This piece bolts a small planetary gear motor to a machine and carries its output shaft. z = 0 is its joint with the ring gear; +z points to the machine.

- Machine: mounting face at z = 17, pilot 50 h7 x 2, four M5 bolts on a 70 mm circle at 45°, heads on the motor's side.
- Ring gear: 57 mm across, with a 42 mm recess 7 mm deep.
- Two 17 x 30 x 7 bearings at z = -6.5 to 0.5 and 10.5 to 17.5, each stopped on its inner side by a 30 x 1.2 bore circlip.
- Four M3 x 40 screws at radius 24.5, 45°, put in from the mounting face; their threads start at z = -24 and take 5.5 mm.
- A 3 x 8 dowel at radius 24.5, 0°, half in this piece.
- Loads: 600 N on the front bearing, 340 N the other way on the rear one, 3 N m of torque.
- Room: 70 x 70 mm. 5,000 a year.

The bearings' loads and the mounting bolts need a stiff plate and a solid hub, so I gravity cast it in A356 and machine the fits.

One 30 mm bore runs right through, so both bearings share an axis. A groove for each circlip is cut in it. The hub, 40 mm across, reaches 6.5 mm into the ring gear to carry the rear bearing, and a 41.96 mm spigot centres the ring.

The plate is 62 mm square and 9 mm thick, with corners turned to 83 mm, which leaves 3.75 mm of metal outside each M5 hole. Scallops behind the plate make room for the bolt heads. Eight cored pockets, 13 mm deep, lighten the thick part between hub and neck and leave 4 mm under the mounting face.

The M3 heads seat at z = 10.5, so they end 3.5 mm below the mounting face. Their 6 mm counterbores notch the pilot's edge, which is the price of reaching them from the front.

The part in build123d (millimetres):

```python
"""Output flange. Gravity die casting; z = 0 is the face that meets the ring gear."""

import math
from build123d import *

BASE = (Align.CENTER, Align.CENTER, Align.MIN)
HUNG = (Align.CENTER, Align.CENTER, Align.MAX)
LEAD = 0.4  # lead-in chamfer of seats and spigots
DRAFT = 1
CORE_DRAFT = 2.5
CAST_R = 0.6
SPIGOT_PLAY = 0.04  # spigots and recesses are turned to IT8
M3_CLEAR = 3.4
DRILL_POINT = 118
REAR_T = 4.5
HOUSING_L = 48.5
FRONT_T = 6
COLLAR_T = 1
BARREL_L = 24
NECK_D0, NECK_D1, NECK_L, NECK_FILLET = 58, 60.5, 8, 1.5
PLATE, PLATE_T, PLATE_CORNER_D = 62, 9, 83
PILOT_D, PILOT_H = 50, 2  # 60 mm servo flange: pilot 50 h7
BOLT_CIRCLE, BOLT_HOLE = 70, 5.5  # 60 mm servo flange: four M5 on 70
SCALLOP_R = 6.2
S_HOUSING = REAR_T
S_FRONT = S_HOUSING + HOUSING_L
S_RING = S_FRONT + FRONT_T + COLLAR_T
S_NECK = S_RING + BARREL_L
PLANET_W = 8
PLANET_PLAY = 0.2
RECESS_D, GEAR_SPIGOT_L = 42, 2
THRUST_T = 1
WASHER_T = 0.5
GEAR_SCREW_R, GEAR_SCREW_ANGLE, GEAR_SCREW_L, GEAR_THREAD_L, GEAR_HEAD_HOLE = 24.5, 45, 40, 5.5, 6
DOWEL_ANGLE = 0
DOWEL_TIGHT = 2.97
DOWEL_DRILL = 2.8
DOWEL_DRILL_L = 5
S_GEAR_SCREW = S_RING - GEAR_THREAD_L + GEAR_SCREW_L
S_THRUST = S_RING + GEAR_SPIGOT_L
S_PLANET = S_THRUST + THRUST_T + PLANET_PLAY
S_WASHER = S_PLANET + PLANET_W + PLANET_PLAY
S_CARRIER = S_WASHER + WASHER_T
OUT_BEARING = (17, 30, 7)  # 6903-2RS, a push fit in the flange (J7)
SPACER_L = 10
SNAP_GROOVE_D, SNAP_GROOVE_W, SNAP_T = 31.4, 1.3, 1.2  # DIN 472 for a 30 bore
FLANGE_HUB_D = 40
DISC_T = 5
SHOULDER_L = 0.6
POCKET_AT, POCKET_W, POCKET_ARC, POCKET_DEPTH, POCKETS = 24.5, 4, 16, 13, 8
S_OUT_BEARING = S_CARRIER + DISC_T + SHOULDER_L
S_SPACER = S_OUT_BEARING + OUT_BEARING[2]
S_OUT_BEARING_2 = S_SPACER + SPACER_L
S_SNAPS = (S_SPACER, S_OUT_BEARING_2 - SNAP_T)
SNAP_GROOVES = [s - S_NECK - (SNAP_GROOVE_W - SNAP_T) / 2 for s in S_SNAPS]
FLANGE_HUB_L = S_NECK - S_OUT_BEARING


def polar(radius, angle):
    return radius * math.cos(math.radians(angle)), radius * math.sin(math.radians(angle))


def half_section(points):
    """A closed (radius, z) outline, to be revolved about z."""
    with BuildSketch(Plane.XZ) as section:
        with BuildLine():
            Polyline(*points, close=True)
        make_face()
    return section.sketch


def drill_tip(d):
    return d / 2 / math.tan(math.radians(DRILL_POINT / 2))


def blind_hole(d, depth, opened_d, opened_l):
    """A drilled hole down from z = 0 with its point; its tapped or reamed length is drawn at the full diameter."""
    mouth = [(opened_d / 2, 0), (opened_d / 2, -opened_l), (d / 2, -opened_l)]
    with BuildPart() as hole:
        revolve(half_section([(0, 0), *mouth, (d / 2, -depth), (0, -depth - drill_tip(d))]), Axis.Z)
    return hole.part


def dowel_hole():
    return blind_hole(DOWEL_DRILL, DOWEL_DRILL_L, DOWEL_TIGHT, DOWEL_DRILL_L - 0.5)


def round_edges(part, d, z):
    return [e for e in part.edges().filter_by(GeomType.CIRCLE) if abs(e.radius - d / 2) < 0.002 and abs(e.arc_center.Z - z) < 0.002 and math.hypot(e.arc_center.X, e.arc_center.Y) < 0.002]


def flat_edges(part, z):
    return [e for e in part.edges() if all(abs((e @ t).Z - z) < 0.002 for t in (0, 0.5, 1))]


GEAR_SCREWS = [polar(GEAR_SCREW_R, GEAR_SCREW_ANGLE + 90 * k) for k in range(4)]
BOLTS = [polar(BOLT_CIRCLE / 2, 45 + 90 * k) for k in range(4)]
DOWEL = polar(GEAR_SCREW_R, DOWEL_ANGLE)


def flange_body(corner_stock=0):
    """Neck and plate as the die forms them; it parts at the mounting face."""
    face, corner = NECK_L + PLATE_T, PLATE_CORNER_D / 2
    with BuildPart() as body:
        revolve(half_section([(0, 0), (NECK_D0 / 2, 0), (NECK_D1 / 2, NECK_L), (corner + corner_stock / 2, NECK_L), (corner + corner_stock, face), (0, face)]), Axis.Z)
        fillet(round_edges(body, NECK_D1, NECK_L), NECK_FILLET)
        with BuildSketch(Plane.XY.offset(face)):
            Rectangle(PLATE, PLATE)
        extrude(amount=-face, taper=DRAFT, mode=Mode.INTERSECT)
        # room for the heads of the mounting bolts
        with Locations(*BOLTS):
            Cone(SCALLOP_R + NECK_L * math.tan(math.radians(CORE_DRAFT)), SCALLOP_R, NECK_L, align=BASE, mode=Mode.SUBTRACT)
        # cored pockets between bearing hub and neck
        with BuildSketch():
            with PolarLocations(0, POCKETS, 180 / POCKETS):
                SlotArc(Edge.make_circle(POCKET_AT, start_angle=-POCKET_ARC / 2, end_angle=POCKET_ARC / 2), POCKET_W)
        extrude(amount=POCKET_DEPTH, dir=(0, 0, 1), taper=CORE_DRAFT, mode=Mode.SUBTRACT)
        fillet(flat_edges(body, POCKET_DEPTH), 2 * CAST_R)
    return body.part


face, bore, spigot = NECK_L + PLATE_T, OUT_BEARING[1], RECESS_D - SPIGOT_PLAY
with BuildPart() as flange:
    add(flange_body())
    with Locations((0, 0, face)):
        Cylinder(PILOT_D / 2, PILOT_H, align=BASE)
    # a spigot that centres the ring, a hub, and one bore for both bearings with a snap ring's groove for each
    Cylinder(spigot / 2, GEAR_SPIGOT_L, align=HUNG)
    Cylinder(FLANGE_HUB_D / 2, FLANGE_HUB_L, align=HUNG)
    Hole(bore / 2)
    with Locations(*[(0, 0, z) for z in SNAP_GROOVES]):
        Cylinder(SNAP_GROOVE_D / 2, SNAP_GROOVE_W, align=BASE, mode=Mode.SUBTRACT)
    mouths = ((bore, -FLANGE_HUB_L), (FLANGE_HUB_D, -FLANGE_HUB_L), (spigot, -GEAR_SPIGOT_L), (bore, face + PILOT_H), (PILOT_D, face + PILOT_H))
    chamfer([e for d, z in mouths for e in round_edges(flange, d, z)], LEAD)
    with Locations(*[(x, y, NECK_L) for x, y in BOLTS]):
        Cylinder(BOLT_HOLE / 2, PLATE_T, align=BASE, mode=Mode.SUBTRACT)
    # the gearhead screws go in from the mounting face, so the gearhead comes off a closed motor
    with Locations(*[(x, y, S_GEAR_SCREW - S_NECK) for x, y in GEAR_SCREWS]):
        Cylinder(GEAR_HEAD_HOLE / 2, face, align=BASE, mode=Mode.SUBTRACT)
        Cylinder(M3_CLEAR / 2, face, align=HUNG, mode=Mode.SUBTRACT)
    with Locations(DOWEL):
        add(dowel_hole(), rotation=(180, 0, 0), mode=Mode.SUBTRACT)

result = flange.part
```
